- Joins a robot's turning neck shaft to the two uprights that carry its head. It also holds the pin that ends the head's turn.
- Datum: the shaft's axis, on its flange. The flange is 52 mm across, with a 26 mm spigot 3 mm high and four M4 threads at 17.3 mm fore and aft, 10 mm to either side.
- Uprights stand on top: feet 40 mm long and 8 mm thick, centred 26 mm to either side. Each has M4 threads 28 mm apart and 3 mm dowel holes 10 mm apart.
- The stop pin, 10 mm, hangs 46 mm ahead of the axis. The slot that stops it lies 31 mm below the flange's face.
- A hand may force the head against the stop with 10 N m.
- 150 a year.

The stop pin sets the design. A hand's 10 N m puts 10 / 0.046 = 217 N on it, 31 mm below the plate. In an 8 mm thick plate the pressed-in pin bears on its hole with about 74 MPa. I take 7075 aluminium, with a yield near 500, so that the press fit doesn't work loose.

The plate is milled, since its bores must line shaft, uprights and pin up with one another. It is 46 × 64 mm under the uprights and narrows to a nose round the pin, with 6 mm of wall ahead of the hole.

The 26 mm bore centres it on the shaft's spigot, and four M4 screws go in from above. The uprights' screws come from below. Their heads reach in to 25 mm from the axis and the flange out to 26, so they are countersunk flush. Two 3 mm dowels under each upright keep it square.

The part in CadQuery (millimetres):

```python
"""Yoke base."""

import math
import cadquery as cq

SIDES = (-1, 1)  # left, right
CLEAR = {2: 2.4, 3: 3.4, 4: 4.5, 5: 5.5, 6: 6.6}  # ISO 273 medium holes
SINK = 2.24  # head of an ISO 10642 screw, in diameters
PRESS = 0.02
SPIGOT_D = 26
YOKE_BOLT_R = 20
YOKE_T = 8
PAN_STOP_R = 46
PAN_STOP_D = 10
UPRIGHT_Y = 22
UPRIGHT_T = 8
UPRIGHT_W = 40
UPRIGHT_BOLTS = 28
UPRIGHT_DOWELS = 10


def polar(r, degrees):
    return r * math.cos(math.radians(degrees)), r * math.sin(math.radians(degrees))


def circle_of(r, count, start=0):
    return [polar(r, start + 360 * k / count) for k in range(count)]


def grid(dx, dy, x=0, y=0):
    return [(x + a * dx / 2, y + b * dy / 2) for a in SIDES for b in SIDES]


YOKE_HOLES = circle_of(YOKE_BOLT_R, 2, 30) + circle_of(YOKE_BOLT_R, 2, -30)  # a driver reaches them past the springs between the uprights, which help to lift the head
UPRIGHT_HOLES, DOWEL_HOLES = (grid(pitch, 2 * UPRIGHT_Y + UPRIGHT_T) for pitch in (UPRIGHT_BOLTS, UPRIGHT_DOWELS))


def yoke_base_outline():
    x, y, nose = UPRIGHT_W / 2 + 3, UPRIGHT_Y + UPRIGHT_T + 2, PAN_STOP_R + PAN_STOP_D + 1
    return [(x, -y), (x, y), (-x, y), (-nose, PAN_STOP_D), (-nose, -PAN_STOP_D), (-x, -y)]


base = (
    cq.Workplane("XY")
    .polyline(yoke_base_outline())
    .close()
    .extrude(YOKE_T)
    .edges("|Z")
    .fillet(3)
    .faces(">Z")
    .workplane(origin=(0, 0, 0))
    .hole(SPIGOT_D)
    .pushPoints(YOKE_HOLES)
    .hole(CLEAR[4])
    .pushPoints(DOWEL_HOLES)
    .hole(3 - PRESS)
    .pushPoints([(-PAN_STOP_R, 0)])
    .hole(PAN_STOP_D - PRESS)
    .faces("<Z")
    .workplane(origin=(0, 0, 0))
    .pushPoints(UPRIGHT_HOLES)
    .cskHole(CLEAR[4], 2 * SINK * 2, 90)
)

result = base
```
